- Holds the fixed end of a lead screw in a laboratory robot, and passes its thrust to a mounting plate.
- Datum: the screw axis, with s measured along it toward the motor.
- Bearings: a matched angular contact pair, each 6 × 19 × 6 mm, from s 4.3 to 16.3. Outer rings must be clamped; inner rings must turn free.
- A flat cap presses on the outer rings at s 16.3. Its four M2.5 screws, 10 mm long under a 3 mm cap, stand 9.5 mm to each side, 8.5 above and 9.5 below the axis.
- Mounting plane: 13 mm below the axis, with M3 threads 16 mm to each side at s 4 and 12.
- Guide rails leave 22 mm free on each side of the axis. In the stage's drive, a side bar leaves only 20 mm on one side, and a cover lies 13 mm above the axis.
- Thrust: 750 N at most, both ways.
- 180 a year.

Thrust runs 13 mm above the mounting plane, so the block must resist tipping as well as sliding. I mill it from 6061 and anodise it, with the bearing seat masked.

The section is an upside-down T, 16 mm long. The foot is 39 mm wide and 6 mm thick, inside the 44 mm between the rails and 0.5 mm clear of the side bar; the upright is 26 mm wide. At 750 N the tipping moment is 9.75 N m, which loads each screw of the far pair with about 370 N.

The seat is bored to 18.99 mm for a light press fit and is 11.7 mm deep. The 12 mm pair therefore stands 0.3 mm proud, and the cap clamps the rings, not the block. A 14 mm hole through the 4.3 mm end wall leaves a shoulder for the outer ring only. Its 130 mm² carries 750 N at 5.8 MPa.

The model, in build123d:

```python
"""Thrust block. The screw axis is z, with z = s, and the mounting plane lies at y = -13."""

import math
from dataclasses import dataclass, replace
from functools import cache
from build123d import *

BACK = (0, 1, 0)
UP = (0, 0, 1)
SIDES = (-1, 1)
ADD, CUT = Mode.ADD, Mode.SUBTRACT
AXIS_H = 13
THRUST_L = 16
THRUST_LAND = 4.3
THRUST_FOOT = 19.5
CAP_T = 3
NIP = 0.3  # a pair of fixed bearings stands so far out of its seat, and the cap clamps their outer rings


def facing(way, points):
    """Places whose z axis points along way."""
    return [Location(Plane(p, z_dir=way)) for p in points]


def about(middle, half):
    return middle - half, middle + half


def prism(axis, span, corners, mode=ADD):
    """Extrudes an outline along x, y or z. A corner is (u, v) on the other two axes, or (u, v, radius)."""
    low, high = sorted(span)
    plane = {"x": Plane.YZ.offset(low), "y": Plane.XZ.offset(-high), "z": Plane.XY.offset(low)}[axis]
    with BuildSketch(plane) as outline:
        Polygon(*[corner[:2] for corner in corners], align=None)
        for u, v, *radius in corners:
            if radius and radius[0]:
                fillet(outline.vertices().sort_by_distance((u, v, 0))[0], radius[0])
    extrude(outline.sketch, amount=high - low, dir=plane.z_dir, mode=mode)


def slab(x, y, z, mode=ADD, radius=0, axis="z"):
    """A block between limits, with its edges along axis rounded."""
    span, u, v = {"x": (x, y, z), "y": (y, x, z), "z": (z, x, y)}[axis]
    prism(axis, span, [(u[0], v[0], radius), (u[1], v[0], radius), (u[1], v[1], radius), (u[0], v[1], radius)], mode)


def mirrored(corners):
    """A whole outline from its right half."""
    return [*corners, *[(-u, *rest) for u, *rest in reversed(corners)]]


def turned(profile, places=(Location(),), mode=ADD):
    """Revolves a profile of (radius, z) about the z axis of each place."""
    solid = Solid.revolve(Face(Wire.make_polygon([(r, 0, z) for r, z in profile])), 360, Axis.Z)
    add([solid.moved(place) for place in places], mode=mode)


def bored(d, depth, places, lead_in=0):
    """Flat-bottomed or through holes, from each place down."""
    mouth = [(d / 2 + lead_in, 0), (d / 2, -lead_in)] if lead_in else [(d / 2, 0)]
    turned([(0, 0), *mouth, (d / 2, -depth), (0, -depth)], places, CUT)


def hexagon(across_flats, z, mode=ADD):
    with BuildSketch(Plane.XY.offset(z[0])) as section:
        RegularPolygon(across_flats / 2, 6, major_radius=False)
    extrude(section.sketch, amount=z[1] - z[0], mode=mode)


CAP, SUNK, PAN, GRUB = "ISO4762", "ISO10642", "ISO7045", "ISO4026"
METRIC = {2: (0.4, 1.6, 2.4, 3.8, 4, 1.6, 1.5), 2.5: (0.45, 2.05, 2.9, 4.5, 5, 2.1, 2), 3: (0.5, 2.5, 3.4, 5.5, 5.6, 2.4, 2.5),
          4: (0.7, 3.3, 4.5, 7, 8, 3.1, 3), 5: (0.8, 4.2, 5.5, 8.5, 9.5, 3.7, 4)}
DRILL_POINT = math.tan(math.radians(20))


@dataclass(frozen=True)
class Screws:
    """Like screws: each place lies where the head bears, with its z axis toward the driver."""
    standard: str
    d: float
    length: float
    places: list

    def on(self, *frames):
        return replace(self, places=[f * place for f in frames for place in self.places])

    def copies(self):
        return [place * make_screw(self.standard, self.d, self.length) for place in self.places]


def cleared(screws, counterbore=0, bevel=0):
    """Clearance holes, counterbored or countersunk by so much above the bearing face. A counterbore's rim may be bevelled."""
    _, _, hole, head, *_ = METRIC[screws.d]
    if screws.standard == SUNK:
        mouth = [(0, counterbore), (1.12 * screws.d + counterbore, counterbore), (hole / 2, hole / 2 - 1.12 * screws.d)]
    elif counterbore:
        r = head / 2 + 0.5
        rim = [(r + bevel, counterbore), (r, counterbore - bevel)] if bevel else [(r, counterbore)]
        mouth = [(0, counterbore), *rim, (r, 0), (hole / 2, 0)]
    else:
        mouth = [(0, 0), (hole / 2, 0)]
    turned([*mouth, (hole / 2, -screws.length), (0, -screws.length)], screws.places, CUT)


def threaded(d, depth, places):
    """Blind tapped holes, with the tap drill's run-out below the thread."""
    pitch, drill, *_ = METRIC[d]
    end = depth + 2 * pitch
    turned([(0, 0), (d / 2, 0), (d / 2, -depth), (drill / 2, -depth), (drill / 2, -end), (0, -end - drill / 2 * DRILL_POINT)], places, CUT)


def tapped(screws, through=0):
    """The threads for these screws: blind, or right through to so far past the tip."""
    if through:
        bored(screws.d, screws.length + through, screws.places)
    else:
        threaded(screws.d, screws.length + 1.6 * METRIC[screws.d][0], screws.places)


B726 = (6, 19, 6)
PRESS = 0.01
THRUST_TOP = THRUST_L + NIP
THRUST_PATTERN = Screws(CAP, 3, 12, facing(BACK, [(s * 16, 6 - AXIS_H, z) for s in SIDES for z in (4, 12)]))
CAP_PATTERN = Screws(CAP, 2.5, 10, facing(UP, [(u * 9.5, v * 9 - 0.5, THRUST_TOP + CAP_T) for u in SIDES for v in SIDES]))


def bearing_seat(bearing, depth, places, relief):
    """A bored seat with a lead-in, whose shoulder touches the outer ring only."""
    bored(bearing[1] - PRESS, depth, places, 0.5)
    bored(bearing[1] * 0.75 // 1, depth + relief, places)


@cache
def make_screw(standard, d, length):
    _, _, _, cap, pan, pan_h, key = METRIC[d]
    r = d / 2
    heads = {CAP: [(r, 0), (cap / 2, 0), (cap / 2, 0.9 * d), (0.45 * cap, d), (0, d)],
             PAN: [(r, 0), (pan / 2, 0), (pan / 2, 0.45 * pan_h), (0.29 * pan, pan_h), (0, pan_h)],
             SUNK: [(r, -0.62 * d), (1.12 * d, 0), (0, 0)], GRUB: [(r, 0), (0, 0)]}
    top = heads[standard][-1][1]
    with BuildPart() as screw:
        turned([(0, -length), (0.38 * d, -length), (r, 0.12 * d - length), *heads[standard]])
        if standard == PAN:
            cross = about(0, 0.09 * d), about(0, 0.45 * d)
            slab(*cross, (top - 0.45 * d, top), CUT)
            slab(*cross[::-1], (top - 0.45 * d, top), CUT)
        else:
            hexagon({CAP: key, SUNK: 0.65 * d, GRUB: d / 2}[standard], (top - 0.45 * d, top), CUT)
    return screw.part


with BuildPart() as block:
    prism("z", (0, THRUST_L), mirrored([(THRUST_FOOT, -AXIS_H), (THRUST_FOOT, 6 - AXIS_H), (13, 6 - AXIS_H), (13, 12)]))
    bearing_seat(B726, 2 * B726[2] - NIP, [Pos(0, 0, THRUST_L)], THRUST_LAND)
    cleared(THRUST_PATTERN)
    tapped(CAP_PATTERN)

result = block.part
```
